- Connects an oil sump to its drain valve and trap, which hang from it.
- Datum: the underside of a flat steel bar, 110 mm wide and 8 thick, that lies under the sump. The bar has a 40 mm drain hole on the coupling's axis.
- From below comes a pipe nipple with a taper thread R 1 1/2, which enters 18 mm. The valve's upper end lies 54 mm under the bar.
- Load: about 8 kg of fittings and oil, and a knock of 300 N on the trap, 494 mm below the bar.
- It must not leak oil outward, or air inward at 5 kPa of suction.
- Oil, coolant and fine chips pass through.
- Yearly need: 80, one for each collector.

This is a threaded socket that must also hold the trap against a knock. I turn it from hollow S235 bar, so little metal has to be bored out, and the steel welds to the bar under the sump. It is painted with the sump, with the thread kept bare.

The thread is a parallel Rp 1 1/2 right through, in which the nipple's taper thread tightens and seals. The outside is 58 mm, which leaves 5.1 mm of wall outside the thread's 47.8 mm. A knock gives 300 x 494 = 148,000 N mm; over a section modulus of 10,300 mm³ that is 14 N/mm². On either side 26 mm of the flat bar stay free for the weld.

At 40 mm long, the coupling keeps the nipple's end 22 mm away from the weld, so the turns in use are the ones least likely to be distorted. It also stops 14 mm short of the valve.

The model, in CadQuery:

```python
"""Drain coupling: its lower end is z = 0, and the bar's underside lies at z = 40."""

import cadquery as cq

CHAMFER = 1
DRAIN_D = 47.8
COUPLING_D = 58
COUPLING_L = 40

result = (
    cq.Workplane("XY")
    .circle(COUPLING_D / 2)
    .extrude(COUPLING_L)
    .faces("<Z")
    .chamfer(CHAMFER)
    .faces(">Z")
    .workplane()
    .hole(DRAIN_D)  # Rp 1 1/2 right through
)
```
